Behind the rear wall of a cable stripping machine's cabinet lie its electrics, and this part is that wall: 400 mm wide, from 87 to 705 mm above the ground, between floor and top sheets with 22 mm corners. Corner posts of 31.75 mm square tube start 22 mm in from its outer face and the side walls start 40 mm in. Seen from behind, with places given from the centre line (right positive) and the ground, it takes a filter fan at (60, 260) and an outlet grille at (60, 580), both snapped into 124 mm square openings; an isolator for a 22.3 mm hole at (-90, 620); a mains inlet, 27.5 x 31.5 mm with M3 screws 20 mm to either side, at (-90, 190); and a 16.2 mm pedal socket at (130, 155). Plugs and switch are worked by hand, and 150 walls are needed a year.

All the bought units here are made for thin panels: the grilles hook behind the sheet's edge, and the others are held by nuts. So the wall is one sheet of 1.52 mm low-carbon steel, with every opening laser-cut in the flat, where their places are most exact.

The corners are rolled afterwards, to 20.5 mm inside. The flat part reaches 178 mm to either side of the centre line, and the outermost opening, the pedal socket's, ends 40 mm short of that, so bending does not distort it.

The sheet goes round both corners and ends 40 mm in. The posts lie from 22 to 54 mm, so both seams with the side walls are backed by a post and can be welded and ground.

Fan and outlet are 320 mm apart in height, which leaves 196 mm of whole sheet between their openings. The panel is welded to the floor, top and side sheets and powder coated with the cabinet.

The part in CadQuery (millimetres):

```python
"""Rear panel. Origin on the centre line, in the outer face at the panel's foot, 86.9 above the ground; x to the right seen from behind, y into the cabinet.

The places (.._AT) are given as seen from the front, with heights from the ground; seen() turns them into the panel's own.
"""

import cadquery as cq

SHEET = 1.52
FLOOR_T = 1.9
DECK_T = 3.04
CLEAR = {3: 3.4, 4: 4.5, 5: 5.5, 6: 6.6, 8: 9}
CAB_W = 400
CAB_R = 22
CAB_Z0, CAB_Z1 = 85, 708
CAB_RETURN = 40  # the end panels reach this far round the corners; ground seam
WALL_Z0, WALL_Z1 = CAB_Z0 + FLOOR_T, CAB_Z1 - DECK_T
FAN_AT = (-60, 260)
OUTLET_AT = (-60, 580)
GRILLE_CUT = 124
ISOLATOR_AT, INLET_AT, PEDAL_AT, INLET_HOLES = (90, 620), (90, 190), (-130, 155), 40
BUTTON_HOLE = 22.3


def end_panel():
    height = WALL_Z1 - WALL_Z0
    inside = (
        cq.Workplane("XY", origin=(0, SHEET, 0))
        .box(CAB_W - 2 * SHEET, CAB_RETURN - SHEET, height, centered=(True, False, False))
        .edges("|Z and <Y")
        .fillet(CAB_R - SHEET)
    )
    return (
        cq.Workplane("XY")
        .box(CAB_W, CAB_RETURN, height, centered=(True, False, False))
        .edges("|Z and <Y")
        .fillet(CAB_R)
        .cut(inside)
    )


def seen(at):
    return -at[0], at[1] - WALL_Z0


panel = (
    end_panel()
    .copyWorkplane(cq.Workplane("XZ"))
    .pushPoints([seen(FAN_AT), seen(OUTLET_AT)])
    .rect(GRILLE_CUT, GRILLE_CUT)
    .cutBlind(-SHEET)
    .pushPoints([seen(ISOLATOR_AT)])
    .circle(BUTTON_HOLE / 2)
    .cutBlind(-SHEET)
    .pushPoints([seen(PEDAL_AT)])
    .circle(8.1)  # GX16
    .cutBlind(-SHEET)
)

# IEC 60320 C14 with a fuse drawer
inlet = cq.Sketch().rect(27.5, 31.5).vertices().fillet(2).reset()
panel = (
    panel.copyWorkplane(cq.Workplane("XZ"))
    .center(*seen(INLET_AT))
    .placeSketch(inlet)
    .cutBlind(-SHEET)
    .rarray(INLET_HOLES, 1, 2, 1)
    .circle(CLEAR[3] / 2)
    .cutBlind(-SHEET)
)

result = panel
```
